A vacuum pump carries its controller in a box on its flat side. The box must come off while the vacuum holds. Positions are from the axis of the electrical feedthrough in that flat.

- Pump: 34 mm feedthrough flange, which stays on; M4 threads 28 mm to either side, 13 mm below and 17 mm above
- Board: 104 x 68 mm, centred 13 mm back and 59 mm up; M3 screws on 96 x 60 mm; a 3.5 mm thermal pad behind it, squeezed to 3 mm
- End panels: 52 x 131 mm, centred 38.5 mm up; M2.5 screws on 44 x 123 mm
- Lid: 116 mm high, 2 mm thick, slid in from the back, clamped and earthed
- Sockets: 10 mm deep behind the front panel; 14 mm nuts, 3 mm thick, centred 13.5 mm from the flat, 31.5 and 86 mm up
- Room: 75 mm out from the flat
- 1,500 a year; milling hours are scarce

Board, lid and panels all need long straight features, which an extruded profile supplies without milling. At 1,500 a year it takes 1,500 x 0.135 = 203 m of profile. Aluminium 6063-T6 extrudes well and carries the board's heat to the pump.

The profile is a channel with 3 mm walls, open on the outer side. Two rails hold the board 3 mm off the wall, which squeezes the thermal pad as required and gives the M3 threads 6 mm of metal. Grooves take the lid, and two M2.5 set screws press it into the lower one and earth it. Corner bosses take the panel screws.

A 35 mm window clears the 34 mm feedthrough, so the box lifts away and leaves the seal alone. The length of 135 mm puts 28.5 mm between board and front panel, for sockets and wire bends.

The turning nuts would catch the rails by 0.6 mm, so the rails are milled back 5 mm at the front. The box is painted, except in the threads of the set screws and under the heads of the M4 screws; the lid's upper edge stays bare under the set screws too. Paint there would break the lid's earth.

The part in build123d (millimetres):

```python
"""Drive box.

The origin is the middle of the box, 38.5 above the feedthrough's axis and 26 out from the flat; x points to the pump, y up, z to the front.
LEAD_Z, BOX_Z, BOARD_Z and the heights in BOX_BOLTS and BOARD_BOLTS are from the floor, 31 below that axis; the first numbers of these bolts run to the back.
"""

from build123d import *

LEAD_Z = 31
LEAD_WINDOW = 17.5
BOX_W = 52
BOX_H = 131
BOX_Z = 69.5
CORNER = 4
BOX_L, BOX_WALL, RAIL, RAIL_W, LID_T, LID_H, LID_IN = 135, 3, 3, 6, 2, 116, 1.5
LID_X = LID_IN + LID_T / 2 - BOX_W / 2
LID_SCREWS = (-40, 40)
RAIL_SHORT = 5  # the rails end behind the nuts of the sockets
CORNERS = [(i * (BOX_W / 2 - CORNER), j * (BOX_H / 2 - CORNER)) for i in (-1, 1) for j in (-1, 1)]
BOX_BOLTS = [(y, z) for y in (-28, 28) for z in (18, 48)]
BOARD_L = 104
BOARD_W = 68
BOARD_Y = 13
BOARD_Z = 90
BOARD_HOLES = [(i * (BOARD_L / 2 - 4), j * (BOARD_W / 2 - 4)) for i in (-1, 1) for j in (-1, 1)]
BOARD_BOLTS = [(BOARD_Y - x, BOARD_Z + y) for x, y in BOARD_HOLES]
RAILS = [(BOX_W / 2 - BOX_WALL - RAIL / 2, z - BOX_Z) for _, z in BOARD_BOLTS[:2]]
HUNG = (Align.CENTER, Align.CENTER, Align.MAX)


def box_section():
    """A channel with screw bosses, two rails for the board and grooves for the lid."""
    w, h = BOX_W / 2, BOX_H / 2
    with BuildSketch() as sketch:
        Rectangle(BOX_W, BOX_H)
        with Locations((-BOX_WALL, 0)):
            Rectangle(BOX_W, BOX_H - 2 * BOX_WALL, mode=Mode.SUBTRACT)
        with Locations(CORNERS):
            Rectangle(7, 7)
        with Locations([(3 - w, j * (h - 5)) for j in (-1, 1)]):
            Rectangle(6, 10)
        with Locations((LID_X, 0)):
            Rectangle(LID_T + 0.6, LID_H + 1, mode=Mode.SUBTRACT)
        with Locations(RAILS):
            Rectangle(RAIL, RAIL_W)
        fillet(sketch.vertices(), 0.5)
    return sketch.face()


profile = box_section()
with BuildPart() as part:
    extrude(profile, BOX_L / 2, both=True)
    with Locations([(x, y, end * BOX_L / 2) for x, y in CORNERS for end in (-1, 1)]):
        Cylinder(1.25, 16, mode=Mode.SUBTRACT)
        Cylinder(2.05 / 2, 19, mode=Mode.SUBTRACT)
    with Locations([(x, y, BOX_L / 2) for x, y in RAILS]):
        Box(RAIL, RAIL_W + 2, RAIL_SHORT, align=HUNG, mode=Mode.SUBTRACT)
    with Locations([Plane((LID_X, BOX_H / 2, z), z_dir=(0, 1, 0)) for z in LID_SCREWS]):
        Hole(1.25, 9)
    with BuildSketch(Plane((BOX_W / 2, -BOX_Z, 0), (0, 0, -1), (1, 0, 0))):
        with Locations(BOX_BOLTS):
            Circle(2.25)
        with Locations((0, LEAD_Z)):
            Circle(LEAD_WINDOW)
        with Locations(BOARD_BOLTS):
            Circle(1.5)
    extrude(amount=-BOX_WALL - RAIL, mode=Mode.SUBTRACT)

result = part.part
```
